- Next-to-last gear of a 48 to 1 reducer, free on a fixed pin. It must give 2 to 1 from the gear before it and 4 to 1 to the gear after it.
- Pin: 2 mm steel, 11.25 mm from the parallel output axis.
- Heights from the gearbox's middle plane: thrust face below at 3.2 mm (4 mm across), case wall above at 8.1 mm.
- Driving pinion: free on the output axis, acetal, 15 teeth, shift +0.15, ending at 5.15 mm.
- Driven wheel: acetal, 36 teeth, shift −0.35, from 5.55 to 7.8 mm.
- Teeth: module 0.5, pressure angle 20°.
- A motor pinion passes below, its tips at 2.65 mm.
- Load: 8.7 N on the output teeth at stall; 800 rpm.
- 60,000 needed yearly, greased, indoors.

Four to one against 36 teeth gives a 9-tooth pinion, and two to one against 15 gives a 30-tooth wheel. Both pairs fit the 11.25 mm centres.

The pinion carries the highest tooth load: 8.7 / (2.25 × 0.5) = 7.7 MPa, or roughly 30 MPa at the root with a form factor near 0.27. I choose moulded PA6 for its toughness, and because both mates are acetal.

A shift of +0.35 thickens the small teeth and leaves 0.65 mm between root and bore, where unshifted teeth would leave 0.48 mm. The wheel is 1.8 mm thick, from 3.25 to 5.05 mm. That keeps it 0.6 mm above the motor pinion and 0.5 mm below the output wheel. The pinion continues to 8.0 mm and so covers the output wheel's full width. The bore is 2.15 mm, with a 0.25 mm lead-in at the wheel's end.

The model, in build123d:

```python
"""Third gear."""

import math
from build123d import *

ON_FLOOR = (Align.CENTER, Align.CENTER, Align.MIN)
PIN_D = 2
GEAR_PLAY = 0.15
MODULE, PRESSURE_ANGLE, BACKLASH = 0.5, 20, 0.08
ADDENDUM, SMALL_ADDENDUM, DEDENDUM = 1.15, 0.95, 1.4
THIRD_WHEEL, THIRD_PINION = (30, -0.15, 3.25, 5.05), (9, 0.35, 5.05, 8)


def polar(radius, degrees):
    return radius * math.cos(math.radians(degrees)), radius * math.sin(math.radians(degrees))


def half_tooth(teeth, shift, radius):
    """Half of the angle that an involute tooth fills at that radius, in degrees."""
    alpha = math.radians(PRESSURE_ANGLE)
    here = math.acos(min(MODULE * teeth / 2 * math.cos(alpha) / radius, 1))
    thickness = MODULE * (math.pi / 2 + 2 * shift * math.tan(alpha)) - BACKLASH / 2
    return math.degrees(thickness / (MODULE * teeth) + math.tan(alpha) - alpha - math.tan(here) + here)


def tip_radius(gear):
    return MODULE * (gear[0] / 2 + gear[1] + (ADDENDUM if gear[0] > 12 else SMALL_ADDENDUM))


def toothed(gear):
    """A spur gear's section at its lower z, with a tooth on +x."""
    teeth, shift, low, _ = gear
    root, tip, pitch = MODULE * (teeth / 2 + shift - DEDENDUM), tip_radius(gear), 360 / teeth
    blend = root + 0.25 * MODULE
    foot = max(blend, MODULE * teeth / 2 * math.cos(math.radians(PRESSURE_ANGLE)))
    radii, low_half, land = (foot, 0.55 * foot + 0.45 * tip, tip), half_tooth(teeth, shift, foot), half_tooth(teeth, shift, tip)
    with BuildSketch(Plane.XY.offset(low)) as section:
        with BuildLine():
            for middle in (k * pitch for k in range(teeth)):
                for way in (1, -1):
                    flank = [polar(r, middle + way * half_tooth(teeth, shift, r)) for r in radii]
                    ThreePointArc(*flank)
                    if foot > blend:
                        Line(polar(blend, middle + way * low_half), flank[0])
                CenterArc((0, 0), tip, middle - land, 2 * land)
                ThreePointArc(polar(blend, middle + low_half), polar(root, middle + pitch / 2), polar(blend, middle + pitch - low_half))
        make_face()
    return section.sketch


def face_width(gear):
    return gear[3] - gear[2]


def lead_in(diameter, z, size=0.25):
    """The chamfer at the mouth of a bore that runs up from z."""
    with BuildPart() as cone:
        with Locations((0, 0, z)):
            Cone(diameter / 2 + size, diameter / 2, size, align=ON_FLOOR)
    return cone.part


wheel, pinion = toothed(THIRD_WHEEL), toothed(THIRD_PINION)
mouth = lead_in(PIN_D + GEAR_PLAY, THIRD_WHEEL[2])
with BuildPart() as gear:
    extrude(wheel, face_width(THIRD_WHEEL))
    extrude(pinion, face_width(THIRD_PINION))
    Hole((PIN_D + GEAR_PLAY) / 2)
    add(mouth, mode=Mode.SUBTRACT)

result = gear.part
```
